This rotor drives two vanes in a small pump for cream and air, at 1,400 rpm.

Datum: rotor axis and chamber floor. The chamber is 28 mm in bore, 9 mm deep and 2 mm off the rotor's axis; a hard flat disc closes it. A bearing bush of 15.02 mm bore lies below the floor, from −1 to −13. The motor's shaft is 10 mm across and comes up through it to a shoulder at −6.5. From there a tang 4.5 mm thick and 10 mm wide rises to −1. The shaft may stand slightly off the bush's axis.

The vanes are acetal, 4.9 mm thick and 8.9 mm high. A spring between them pushes them apart across the axis. Working pressure is 6 bar; a blockage brings 25 bar and 0.8 N·m. Staff lift the rotor out daily and wash it. We need 1,500 a year.

Vanes rub in the slot and the hub turns in its bush whenever the pump runs, and the part is washed daily. So it is stainless 420, turned and milled, hardened to 50 HRC and ground.

The body is 23.85 mm across, which leaves 0.075 mm where it comes closest to the bore. It is 8.9 mm high, with 0.05 mm at each face. Larger gaps would let cream slip back.

The hub is 14.97 mm across, 0.05 mm under the bush. A 0.5 mm fillet strengthens its root, above the end of the bush.

A 5 mm slot runs right across for the vanes. In the hub it deepens into a 12.6 mm long socket for the tang, with 0.25 mm of play on each flat. The bush centres the rotor and the shaft only turns it. With a slight offset one end of the tang may drive alone, about 4.5 mm from the axis. At 0.8 N·m that puts some 180 N on the bush. The 25 bar that comes with it pushes on one side of the rotor, over about 24 × 9 mm, and adds some 540 N. Together that is up to 720 N, or 4.4 MPa over 15 × 11 mm, and more at the bush's upper end, since the cream pushes above it. At 1,400 rpm the hub slides at 1.1 m/s, so this is a heavy load for a PEEK bush. Its wear and heat in a blockage are still to be tested. A 10.6 mm bore below clears the shaft.

The model, in CadQuery:

```python
"""Rotor. Its hub runs in the casing's bearing and floats on the tang of the motor shaft; the slot takes the vanes."""

import cadquery as cq

CASING_H = 9
BORE_D = 28
ROTOR_D = 24
PLAY = 0.05
HUB_D = 15
HUB_L = 12.5
HUB_HOLE = 10.6
TANG_L = 5.5
TANG_SLOT = 12.6
VANE_T = 5
SLOT_FLOOR = -0.8
SLOT_R = 0.5

ROTOR_PROFILE = [(HUB_D - 1, -HUB_L), (HUB_D - 0.03, 0.5 - HUB_L), (HUB_D - 0.03, PLAY),
                 (ROTOR_D - 3 * PLAY, PLAY), (ROTOR_D - 3 * PLAY, CASING_H - PLAY)]

socket = (
    cq.Workplane("XY", origin=(0, 0, -TANG_L - SLOT_R))
    .rect(VANE_T, TANG_SLOT)
    .extrude(TANG_L + SLOT_R)
    .edges("|Z").fillet(2)
    .faces("<Z").edges().fillet(SLOT_R)
)

hub_hole = cq.Workplane("XY", origin=(0, 0, -HUB_L)).circle(HUB_HOLE / 2).extrude(HUB_L - TANG_L)

vane_slot = (
    cq.Workplane("XZ", origin=(0, 0, SLOT_FLOOR + CASING_H))
    .rect(VANE_T, 2 * CASING_H)
    .extrude(BORE_D, both=True)
    .edges("|Y").fillet(SLOT_R)
)

rotor = (
    cq.Workplane("XZ")
    .polyline([(0, -HUB_L), *[(d / 2, z) for d, z in ROTOR_PROFILE], (0, CASING_H - PLAY)])
    .close()
    .revolve(360, (0, 0, 0), (0, 1, 0))
    .edges("%CIRCLE").edges(cq.selectors.RadiusNthSelector(1)).edges(">Z")
    .fillet(SLOT_R)
    .cut(hub_hole)
    .cut(socket)
    .cut(vane_slot)
)

result = rotor
```
